- Closes a servo's gearbox, carries the servo by its ears and holds the upper ends of three axes. 20,000 a year.
- Datum: centre of the servo's base, z up. Axes at x -10.1 (output), 0.7 and 9.85.
- Sits on the gear deck at z 24.35, round a register of 38 × 18 mm.
- Mounting faces at z 27.3, outside posts 41 mm apart; four M3 screws on 49.5 × 10 mm.
- Output bearing: 10 mm outside, z 34.8 to 37.8, up to 375 N sideways.
- Two flanged bushes, 6.4 and 3.6 mm across, z 34.6 to 36.2. The pin at x 0.7 ends at z 36.4.
- Output gear: 16.9 mm across up to z 31.1. Its lug, 3 mm wide, 7 mm radius, top at z 34.4, must stop 90 degrees each way from -x at 3.3 N m.
- Gear at x 0.7: 14.8 mm across, z 31.4 to 34.3.
- Four M2 screws at x ±17.5, y ±7.5, tips at z 31.35.
- The output arm sweeps at z 41.3; its foot, 8.6 mm across, reaches down to z 39.4.
- The output shaft, 6 mm across, passes up through the cover to the arm.
- A label, 10.2 × 15.6 mm and 0.2 mm thick, is glued into the top at x 7.4.

Ears, bearing seat, bush seats and stops in one piece call for a moulding, and 20,000 a year carries the tool. PA6-GF30 is stiff enough for the seats. The roof is 1.2 mm thick. The side walls thin from 1.2 mm at the ears to 1.0 mm under the roof, as the outside drafts more than the inside. The ears are 2.4 mm, each with a rib to the end wall. The outside drafts both ways from the ears' underside, where the mould parts.

The roof is at z 36, but the centre pin ends at 36.4. A raised pad and a bridge, up to z 37.2, cover the pins' seats without lifting the whole roof.

The bearing pocket is 9.95 mm for a light press, inside a conical boss.

Two cored blocks under the roof form the stops. The lug meets them at about 5.9 mm radius with 3.3 / 0.0059 = 560 N, on 1.8 × 2.95 mm. That is about 105 MPa, high for this nylon, so it needs a test.

The M2 screws form 7 mm of thread in 1.7 mm holes. The ears' holes open to the ends through 2.1 mm slots, too narrow for an M3 screw to slip out.

CAD program (build123d, mm):

```python
"""Top cover."""

import functools
import math
from collections import namedtuple
from build123d import *

CASE_L, CASE_W, CASE_R = 40.5, 20.5, 2
HIGH_SEAM_Z = 24.3
DRAFT = 1
ROOF_DRAFT = 2
INNER_DRAFT = 0.5
INSIDE_R = 0.4
SCREW_PITCH = (35, 15)  # the four case screws
SCREW_HOLE_D = 2.2
Stage = namedtuple("Stage", "module pinion wheel pinion_shift wheel_shift angle thinner outside")
STAGE_1 = Stage(0.3, 10, 51, 0.4, -0.4, 20, 0.06, 15.66)
STAGE_3 = Stage(0.4, 10, 36, 0.2, -0.32, 25, 0.04, 14.8)  # at stall 460 MPa in the wheel's root fillets, of the 503 at which 7075-T6 yields
STAGE_4 = Stage(0.6, 9, 27, 0.25, -0.25, 25, 0.04, 16.9)  # likewise 440 MPa
OUTPUT_X = -10.1
CENTRE_X = OUTPUT_X + STAGE_4.module * (STAGE_4.pinion + STAGE_4.wheel) / 2
MOTOR_X = CENTRE_X + STAGE_1.module * (STAGE_1.pinion + STAGE_1.wheel) / 2
PIN_D = 2.17
CENTRE_PIN_L = 15
Bush = namedtuple("Bush", "flange body length bore")
DECK_BUSH, COVER_BUSH = Bush(7, 5, 1.4, 2.15), Bush(6.4, 3.6, 1.6, 2.18)  # a pin is tight in the deck and slips into the cover
FLANGE_L = 0.6
BUSH_PROUD = 0.1
KNURL_BITE = 0.07
BUSH_PRESS = 0.03
EDGE = 0.1
PINION_1_L = 2.95
PINION_3_L = 8.65
FLOOR_Z = 22.7
RIM_Z = HIGH_SEAM_Z + 0.05  # the top cover bears on the deck, just clear of the case's lip
GEAR_1_Z = FLOOR_Z + BUSH_PROUD
PINION_3_Z = GEAR_1_Z + PINION_1_L
END_PLAY = 0.2
PIN_ROOM = 0.15
TOP_BUSH_Z = PINION_3_Z + PINION_3_L + END_PLAY
CENTRE_PIN_Z = GEAR_1_Z - DECK_BUSH.length
UPPER_BEARING = (6, 10, 3)
UPPER_BEARING_Z = 34.8
UPPER_POCKET_D = UPPER_BEARING[1] - 0.05
RELIEF_H = 0.2
LUG_W = 3
COVER_WALL, ROOF_Z, ROOF_EDGE, CREASE_R = 1.2, 36, 0.5, 0.8
EAR_Z, EAR_T, EAR_SPAN, EAR_W, EAR_R = 27.3, 2.4, 54, 18.5, 1
MOUNT_PITCH, MOUNT_D, MOUNT_SLOT = (49.5, 10), 4.4, 2.1  # the standard-size servo's hole pattern
RIB_W, RIB_L, RIB_H = 1.7, 3, 2.2
BEVEL_L, BEVEL_Z = 2.3, 33.2
LEDGE_Z, LEDGE_TOP_X, LEDGE_X = 34.2, 14.8, 16.4
PAD_X, PAD_L, PAD_W, PAD_Z, PAD_SLOPE, BRIDGE_W = 7.4, 12.8, 18.2, 37.2, 12, 5
LABEL_L = 10.2
LABEL_W = 15.6
LABEL_SINK = 0.3
LABEL_MARGIN = 0.15
BOSS_D, CONE_TOP_D, CONE_Z, COLLAR_D, BOSS_Z = 15.4, 11.1, 38.8, 10.5, 39.8
EAR_BLEND, PAD_EDGE = 0.6, 0.25
NOTCH_W, NOTCH_R, NOTCH_Z = 2.8, 5.9, 36.3  # on each diagonal
SHAFT_HOLE_D, BEARING_RELIEF_D, HUB_WELL_D, HUB_WELL_Z = 6.4, 8.8, 8.9, 39
BEARING_PLAY, BUSH_BOSS_D, INNER_RIB, CORNER_R, TIP_ROOM = 0.15, 8.4, 0.9, 1.85, 0.2
PILOT_D, PILOT_DEPTH = 1.7, 7.9
ROOM_L, ROOM_W = CASE_L - 2 * COVER_WALL, CASE_W - 2 * COVER_WALL
SHOULDER_Y, SHOULDER_Z, SHOULDER_L, SHOULDER_WALL = 4.5, 31.45, 5.6, 2
LOW = (Align.CENTER, Align.CENTER, Align.MIN)
CORNERS = [(i * SCREW_PITCH[0] / 2, j * SCREW_PITCH[1] / 2) for i in (-1, 1) for j in (-1, 1)]


def up(z):
    return Plane.XY.offset(z)


def down(z):
    return Plane((0, 0, z), x_dir=(1, 0, 0), z_dir=(0, 0, -1))


def corner_blocks(radius):
    """A block in each corner of the case, rounded about the screw."""
    with BuildSketch() as blocks:
        with Locations([(x + math.copysign(2 * radius, x), y + math.copysign(2 * radius, y)) for x, y in CORNERS]):
            RectangleRounded(6 * radius, 6 * radius, radius)
    return blocks.sketch


def roof_line(inset):
    """What the bevel and the ledge take off the top cover, seen from the side; inset moves both inward."""
    end, top = CASE_L / 2 + 1, PAD_Z
    slope = (ROOF_Z - BEVEL_Z) / BEVEL_L
    left = -CASE_L / 2 + inset * math.hypot(1, 1 / slope)
    with BuildSketch() as line:
        Polygon((left - 1, BEVEL_Z - slope), (left + (top - BEVEL_Z) / slope, top), (left - 1, top), align=None)
        Polygon((LEDGE_X - inset / 2, LEDGE_Z - inset), (end, LEDGE_Z - inset), (end, top), (LEDGE_TOP_X - inset / 2, top),
                (LEDGE_TOP_X - inset / 2, ROOF_Z - inset), align=None)
    return line.sketch


def stop_shoulders():
    """Two cored blocks under the roof, which the output gear's lug meets flat; gear 3 and the upper bearing pass between them."""
    height, middle = ROOF_Z - SHOULDER_Z, OUTPUT_X + (LUG_W + SHOULDER_L) / 2
    lean = height * math.tan(math.radians(INNER_DRAFT))
    with BuildPart() as shoulders:
        for inset, draft, mode in ((0, -INNER_DRAFT, Mode.ADD), (SHOULDER_WALL, INNER_DRAFT, Mode.SUBTRACT)):
            with BuildSketch(up(SHOULDER_Z)):
                with Locations((middle + lean, SHOULDER_Y + 1.2 * inset)):
                    RectangleRounded(SHOULDER_L - 2 * inset, CASE_W / 2, INSIDE_R, align=(Align.CENTER, Align.MIN))
            extrude(amount=height, taper=draft, mode=mode)
        for x, diameter in ((CENTRE_X, STAGE_3.outside), (OUTPUT_X, UPPER_BEARING[1])):
            with Locations((x, 0, SHOULDER_Z)):
                Cone(diameter / 2 + TIP_ROOM + lean, diameter / 2 + TIP_ROOM, height, align=LOW, mode=Mode.SUBTRACT)
        mirror(about=Plane.XZ)
    return shoulders.part


def bush_seat(bush):
    """The stepped hole for a bush whose flange's face lies on z = 0, with its body above."""
    flange, body = bush.flange - KNURL_BITE, bush.body - BUSH_PRESS
    return turned([(0, 0), (flange, 0), (flange, FLANGE_L), (body, FLANGE_L), (body, bush.length), (0, bush.length)])


@functools.cache
def cover_room():
    """The inside of the top cover."""
    ceiling = ROOF_Z - COVER_WALL
    with BuildPart() as room:
        with BuildSketch(up(RIM_Z)):
            Rectangle(ROOM_L, ROOM_W)
            add(corner_blocks(CORNER_R), mode=Mode.SUBTRACT)
        extrude(amount=ceiling - RIM_Z, taper=INNER_DRAFT)
        with BuildSketch(Plane.XZ):
            add(roof_line(COVER_WALL))
        extrude(amount=CASE_W, both=True, mode=Mode.SUBTRACT)
        fillet(room.edges().filter_by(lambda e: abs(e.center().Y) > ROOM_W / 2 - 0.2 and e.center().Z > ceiling - 0.01), INSIDE_R)
        with Locations((OUTPUT_X, 0, RIM_Z)):  # the corner blocks give way to the output wheel
            Cone(STAGE_4.outside / 2 + TIP_ROOM + 0.07, STAGE_4.outside / 2 + TIP_ROOM, SHOULDER_Z - RIM_Z, align=LOW)
        with BuildSketch(up(ceiling)):  # the label pad is cored out
            with Locations((PAD_X + 0.5, 0)):
                RectangleRounded(PAD_L - 4, PAD_W - 3, 0.8)
        extrude(amount=PAD_Z - LABEL_SINK - ROOF_Z, taper=PAD_SLOPE)
        with BuildSketch(up(TOP_BUSH_Z + BUSH_PROUD)):  # bosses for the bushes, tied to each other and to the walls
            with Locations((CENTRE_X, 0), (MOTOR_X, 0)):
                Circle(BUSH_BOSS_D / 2)
                Rectangle(INNER_RIB, CASE_W)
            with Locations(((CENTRE_X + MOTOR_X) / 2, 0)):
                Rectangle(MOTOR_X - CENTRE_X, COVER_BUSH.body)
        extrude(amount=PAD_Z - TOP_BUSH_Z, mode=Mode.SUBTRACT)
        add(stop_shoulders(), mode=Mode.SUBTRACT)
        with Locations([(x, 0, TOP_BUSH_Z) for x in (CENTRE_X, MOTOR_X)]):
            add(bush_seat(COVER_BUSH))
        with Locations((CENTRE_X, 0, TOP_BUSH_Z)):  # the centre pin's tip
            Cylinder(PIN_D / 2 + EDGE, CENTRE_PIN_Z + CENTRE_PIN_L + PIN_ROOM - TOP_BUSH_Z, align=LOW)
        shoulder = UPPER_BEARING_Z + UPPER_BEARING[2] + BEARING_PLAY
        with Locations((OUTPUT_X, 0, ceiling)):
            Cylinder(UPPER_POCKET_D / 2, shoulder - ceiling, align=LOW)
            Cone(UPPER_POCKET_D / 2 + 0.2, UPPER_POCKET_D / 2, 0.3, align=LOW)
            Cylinder(BEARING_RELIEF_D / 2, shoulder + RELIEF_H - ceiling, align=LOW)
            Cylinder(SHAFT_HOLE_D / 2, HUB_WELL_Z - ceiling, align=LOW)
        with Locations([(x, y, RIM_Z) for x, y in CORNERS]):
            Cylinder(PILOT_D / 2, PILOT_DEPTH, align=LOW)
            Cone(SCREW_HOLE_D / 2, PILOT_D / 2, 0.4, align=LOW)
    return room.part


def ear_blend(side):
    """The cove between an ear's top and the end wall."""
    wall, top = CASE_L / 2 - (EAR_T + EAR_BLEND) * math.tan(math.radians(ROOF_DRAFT)), EAR_Z + EAR_T
    with BuildPart() as blend:
        with BuildSketch(Plane.XZ):
            with Locations((side * wall, top)):
                Rectangle(2 * EAR_BLEND, 2 * EAR_BLEND)
            with Locations((side * (wall + EAR_BLEND), top + EAR_BLEND)):
                Circle(EAR_BLEND, mode=Mode.SUBTRACT)
        extrude(amount=CASE_W / 2 - CASE_R, both=True)
    return blend.part


@functools.cache
def make_top_cover():
    ear_top = EAR_Z + EAR_T
    with BuildPart() as cover:
        for plane, height, draft in ((up(EAR_Z), ROOF_Z - EAR_Z, ROOF_DRAFT), (down(EAR_Z), EAR_Z - RIM_Z, DRAFT)):
            with BuildSketch(plane):
                RectangleRounded(CASE_L, CASE_W, CASE_R)
            extrude(amount=height, taper=draft)
        with BuildSketch(Plane.XZ):
            add(roof_line(0))
        extrude(amount=CASE_W, both=True, mode=Mode.SUBTRACT)
        creases = cover.edges().filter_by(Axis.Y).filter_by(lambda e: e.center().Z > LEDGE_Z - 0.1 and e.center().X < LEDGE_X + 0.1)
        fillet(creases, CREASE_R)
        rim = cover.edges().filter_by(lambda e: e.bounding_box().min.Z > BEVEL_Z - 0.1 and (abs(e.center().Y) > 1 or abs(e.center().X) > CASE_L / 2 - 1))
        fillet(rim, ROOF_EDGE)
        with BuildSketch(up(EAR_Z)):  # mounting ears
            RectangleRounded(EAR_SPAN, EAR_W, EAR_R)
        extrude(amount=EAR_T, taper=DRAFT)
        for side in (-1, 1):
            add(ear_blend(side))
        with BuildSketch(up(EAR_Z)):
            with GridLocations(*MOUNT_PITCH, 2, 2):
                Circle(MOUNT_D / 2)
            with GridLocations(EAR_SPAN, MOUNT_PITCH[1], 2, 2):
                Rectangle(MOUNT_D, MOUNT_SLOT)
        extrude(amount=EAR_T, mode=Mode.SUBTRACT)
        with BuildSketch(Plane.XZ):  # a rib on each ear
            Polygon((-CASE_L / 2 - RIB_L, ear_top), (CASE_L / 2 + RIB_L, ear_top), (CASE_L / 2 - 0.2, ear_top + RIB_H), (0.2 - CASE_L / 2, ear_top + RIB_H), align=None)
        extrude(amount=RIB_W / 2, both=True)
        with BuildSketch(up(ROOF_Z)):  # label pad, and the bridge over the centre shaft
            with Locations((PAD_X, 0)):
                RectangleRounded(PAD_L, PAD_W, 0.6)
        extrude(amount=PAD_Z - ROOF_Z, taper=PAD_SLOPE)
        with BuildSketch(up(ROOF_Z)):
            with Locations((CENTRE_X - 1, 0)):
                Rectangle(PAD_L - BRIDGE_W, BRIDGE_W)
        extrude(amount=PAD_Z - ROOF_Z, taper=PAD_SLOPE)
        fillet(cover.edges().group_by(Axis.Z)[-1], PAD_EDGE)
        with BuildSketch(up(PAD_Z)):
            with Locations((PAD_X, 0)):
                RectangleRounded(LABEL_L + 2 * LABEL_MARGIN, LABEL_W + 2 * LABEL_MARGIN, 0.4)
        extrude(amount=-LABEL_SINK, mode=Mode.SUBTRACT)
        with Locations((OUTPUT_X, 0, ROOF_Z)):  # output boss
            Cone(BOSS_D / 2, CONE_TOP_D / 2, CONE_Z - ROOF_Z, align=LOW)
        with Locations((OUTPUT_X, 0, CONE_Z)):  # its collar
            Cylinder(COLLAR_D / 2, BOSS_Z - CONE_Z, align=LOW)
        with BuildSketch(up(NOTCH_Z)):
            with Locations((OUTPUT_X, 0)):
                with PolarLocations(NOTCH_R + NOTCH_W * 0.75, 4, start_angle=45):
                    SlotOverall(NOTCH_W * 1.5, NOTCH_W)
        extrude(amount=BOSS_Z - NOTCH_Z, taper=-DRAFT, mode=Mode.SUBTRACT)
        with Locations((OUTPUT_X, 0, HUB_WELL_Z)):
            Cylinder(HUB_WELL_D / 2, BOSS_Z - HUB_WELL_Z, align=LOW, mode=Mode.SUBTRACT)
        add(cover_room(), mode=Mode.SUBTRACT)
    return cover.part


def turned(profile):
    """A blank from its half section, given as (diameter, height)."""
    with BuildPart() as blank:
        with BuildSketch(Plane.XZ):
            Polygon(*[(d / 2, z) for d, z in profile], align=None)
        revolve(axis=Axis.Z)
    return blank.part


result = make_top_cover()
```
